Lower half of a robot vacuum's drive gearbox. Datum: the upright drive axis; heights from the floor, in mm.

- It stands at z = 32 on the round top of the body's turret well, 61 across, centred in a 12.0 bore that runs down to z = 27. Beside the well, under the motor, the body leaves room down to z = 20.
- A steering turret turns in it on a journal that tapers from 8.6 across at z = 25 to 8.35 at z = 37. The turret's shoulder pushes up at z = 25 with 45 N.
- A 5.3 spindle passes through and hangs by a 6.4 shoulder at z = 38.7.
- The cover, itself screwed to the body, meets it at z = 38.5, with 2.9 holes for 2.6 x 8 tapping screws at (-17.3, -1), (31.8, 22), (57, -15) and 2.1 locating holes at (2, -16.4), (65.5, 14).
- Motor: 20 x 15 x 25, axis along x at z = 38.5, front at x = 43.9, nose 6, tail 10.
- From the cover hang 2 mm pins at (26.4, 0), (16.2, 6.32) and a turning 2 mm shaft at (6, 12.65). Their gears start at z = 33.8, 36.9 and 39.2.
- 200,000 a year.

The split runs through the motor's axis, so the motor drops in. Half-round seats, 6.1 mm at the nose and 10.1 mm at the tail, centre it with 0.1 mm of play, and the 15 mm room between the halves holds it by its flats. The piece is moulded in ABS with 1.4 mm walls, but 1.3 mm at the motor's front and 1.25 mm at its tail.

One sleeve does three jobs. Its 11.8 mm outside centres the box in the body. Its bore, greased, narrows with draft from 8.8 to 8.54 mm, as the turret's journal does, and guides it over its full 12 mm with 0.2 mm of play. Its cap carries the spindle's shoulder. The 45 N rests on the sleeve's end: 45 / 22 mm² = 2 MPa.

The cover sets the gear centres, so the pins only slip into 2.1 mm bores here; a tight fit in both halves would fight. The turning shaft gets 2.2 mm. The bosses end 0.1 mm under the two gears on fixed pins and carry them, and 0.2 mm under the third gear.

Two 2 mm dowels, moulded on, locate the cover, and three lugs take tapping screws in 2.1 mm cored holes.

CAD program (CadQuery, mm):

```python
"""Gearbox."""

import math
import cadquery as cq

THIN = 1.4
DRAFT, FINE_DRAFT, ROOT_R = 1, 0.6, 0.5
PILOT_D = 2.1
BOSS_D = 5.5
PLAY = 0.2
PIN_PLAY = 0.1
WELL_TOP = 32
TURRET_TOP = 25
JOURNAL_D = 8.6
JOURNAL_TOP = 37
SLEEVE_D = 11.8
MODULE = 0.5
PINION_Z, WHEEL_Z, OUTPUT_Z, PULLEY_Z = 12, 36, 44, 24
FACE_W = 2
GEAR_GAP = 0.3
PIN_D = 2
SPLIT = 38.5
FIRST_BACK = 4.7
LEVELS = [36.9 + k * (FACE_W + GEAR_GAP) for k in range(3)]  # undersides of the three spur wheels
SPINDLE_D = 5.3
SPINDLE_SHOULDER = JOURNAL_TOP + 0.3 + THIN
MOTOR_D = 20
MOTOR_H = 15
MOTOR_L = 25
MOTOR_NOSE_D = 6
MOTOR_TAIL_D = 10
MOTOR_REACH = 17.5
EAR_T = 2
STAGE = MODULE * (PINION_Z + WHEEL_Z) / 2
LAST_STAGE = MODULE * (PINION_Z + OUTPUT_Z) / 2
THIRD_AT = (MODULE * PULLEY_Z / 2, math.sqrt(LAST_STAGE**2 - (MODULE * PULLEY_Z / 2) ** 2))
FIRST_AT = (THIRD_AT[0] + math.sqrt((2 * STAGE) ** 2 - THIRD_AT[1] ** 2), 0)
SECOND_AT = ((FIRST_AT[0] + THIRD_AT[0]) / 2, THIRD_AT[1] / 2)
MOTOR_FACE = FIRST_AT[0] + MOTOR_REACH
BOX_PLAN = [(-14, -14, 12), (MOTOR_FACE, -14, 2), (MOTOR_FACE, 14, 2), (14, 25, 12), (-14, 25, 12)]
BOX_SCREWS = [(-17.3, -1, 0), (31.8, 22, 250), (57, -15, 90)]  # x, y and the way to the wall
BOX_DOWELS = [(2, -16.4, 90), (65.5, 14, 270)]
PIN_BOSS_D = 4.6


def lean(height, angle=DRAFT):
    return height * math.tan(math.radians(angle))


def ear(d, spot, end, reach=3.9, draft=0):
    """A round-ended lug under the split, reaching from its screw to the wall."""
    x, y, angle = spot
    way = math.radians(angle)
    plane = cq.Plane(origin=(x, y, SPLIT), xDir=(math.cos(way), math.sin(way), 0), normal=(0, 0, 1))
    return (
        cq.Workplane(plane)
        .moveTo(0, -d / 2)
        .lineTo(reach, -d / 2)
        .lineTo(reach, d / 2)
        .lineTo(0, d / 2)
        .threePointArc((-d / 2, 0), (0, -d / 2))
        .close()
        .extrude(end - SPLIT, taper=draft)
    )


def outline(points, z):
    """A polygon through (x, y, corner radius)."""
    wire = cq.Wire.makePolygon([cq.Vector(x, y, z) for x, y, _ in points], close=True)
    for x, y, r in points:
        corner = min(wire.Vertices(), key=lambda v: math.hypot(v.X - x, v.Y - y))
        wire = wire.fillet2D(r, [corner])
    return wire


def turn(points, spot=(0, 0)):
    """Revolves an (r, z) outline about an upright axis at the spot."""
    return (
        cq.Workplane("XZ", origin=(spot[0], spot[1], 0))
        .polyline(points)
        .close()
        .revolve(360, (0, 0, 0), (0, 1, 0))
    )


def bore(d, mouth, end, spot=(0, 0), lead=0.3, draft=0):
    """A cored hole with a lead-in at its mouth."""
    way = math.copysign(lead, end - mouth)
    return turn([(0, mouth), (d / 2 + lead, mouth), (d / 2, mouth + way), (d / 2 - lean(abs(end - mouth), draft), end), (0, end)], spot)


# The lower half of the gearbox, from the split to its outer face, with the motor's room
floor = WELL_TOP + THIN
flat = SPLIT - MOTOR_H / 2
at_split = cq.Workplane("XY", origin=(0, 0, SPLIT))
at_room = cq.Workplane("XY", origin=(MOTOR_FACE + MOTOR_L / 2 + 0.1, 0, SPLIT))
plan = outline(BOX_PLAN, SPLIT)

body = cq.Workplane("XY", origin=(0, 0, SPLIT)).add(plan).toPending().extrude(WELL_TOP - SPLIT, taper=DRAFT)
motor_plan = cq.Sketch().rect(MOTOR_L + 2 * THIN + 0.1, MOTOR_D + 2 * THIN + 0.4).vertices().fillet(1.6)
body = body.union(at_room.placeSketch(motor_plan).extrude(flat - THIN - SPLIT, taper=DRAFT))
for spot in BOX_DOWELS:
    body = body.union(ear(4.4, spot, SPLIT - EAR_T, reach=3.2))

# The gear room, with rounded roots where its walls stand on the floor
gear_room = (
    cq.Workplane("XY", origin=(0, 0, SPLIT))
    .add(plan.offset2D(-THIN)[0])
    .toPending()
    .extrude(floor - SPLIT, taper=DRAFT)
    .faces("<Z")
    .edges()
    .fillet(ROOT_R)
)
body = body.cut(gear_room)
body = body.cut(at_room.rect(MOTOR_L + 0.4, MOTOR_D + 0.4).extrude(flat - SPLIT, taper=FINE_DRAFT))

# Round seats for the motor's nose and tail, and a slot for its tags
tail = MOTOR_FACE + MOTOR_L
body = body.cut(cq.Workplane("YZ", origin=(MOTOR_FACE - 2, 0, SPLIT)).circle((MOTOR_NOSE_D + 0.1) / 2).extrude(3))
body = body.cut(cq.Workplane("YZ", origin=(tail, 0, SPLIT)).circle((MOTOR_TAIL_D + 0.1) / 2).extrude(3))
body = body.cut(cq.Workplane("YZ", origin=(tail, 0, SPLIT)).rect(MOTOR_D - 2, 3.6).extrude(3))

# Each screw cuts its thread in a cored hole
for spot in BOX_SCREWS:
    body = body.union(ear(BOSS_D + 0.2, spot, WELL_TOP, draft=FINE_DRAFT))
for spot in BOX_SCREWS:
    body = body.cut(bore(PILOT_D, SPLIT, WELL_TOP, spot, draft=FINE_DRAFT))

# Dowels with tapered tips
for x, y, _ in BOX_DOWELS:
    tip = SPLIT + EAR_T - 0.6
    body = body.union(cq.Workplane("XY", origin=(x, y, SPLIT)).circle(PIN_D / 2).extrude(EAR_T - 0.6))
    body = body.union(cq.Workplane("XY", origin=(x, y, tip)).circle(PIN_D / 2).extrude(0.6 - 0.0, taper=30)) if False else body.union(
        turn([(0, tip), (PIN_D / 2, tip), (PIN_D / 2 - lean(SPLIT + EAR_T - tip, 30), SPLIT + EAR_T), (0, SPLIT + EAR_T)], (x, y))
    )

# A sleeve centres the box on the well. The turret's journal runs in it, the turret bears on its end, and the spindle hangs on its cap
sleeve = SLEEVE_D / 2
body = body.union(
    turn([(0, TURRET_TOP), (sleeve - 0.5, TURRET_TOP), (sleeve - 0.1, TURRET_TOP + 0.5), (sleeve, WELL_TOP), (sleeve, floor), (sleeve - 0.1, SPINDLE_SHOULDER), (0, SPINDLE_SHOULDER)])
    .faces(">Z")
    .edges()
    .fillet(0.8)
)
body = body.cut(bore(JOURNAL_D + PLAY, TURRET_TOP, SPINDLE_SHOULDER - THIN, draft=FINE_DRAFT))
body = body.cut(bore(SPINDLE_D + PLAY, SPINDLE_SHOULDER - THIN, SPINDLE_SHOULDER))

# The pins and the pulley shaft slip into these bosses
for spot, top, play in ((FIRST_AT, SPLIT - FIRST_BACK - 0.1, PIN_PLAY), (SECOND_AT, LEVELS[0] - 0.1, PIN_PLAY), (THIRD_AT, LEVELS[1] - PLAY, PLAY)):
    body = body.union(cq.Workplane("XY", origin=(spot[0], spot[1], floor)).circle(PIN_BOSS_D / 2).extrude(top - floor, taper=DRAFT))
    body = body.cut(bore(PIN_D + play, top, WELL_TOP, spot))

result = body
```
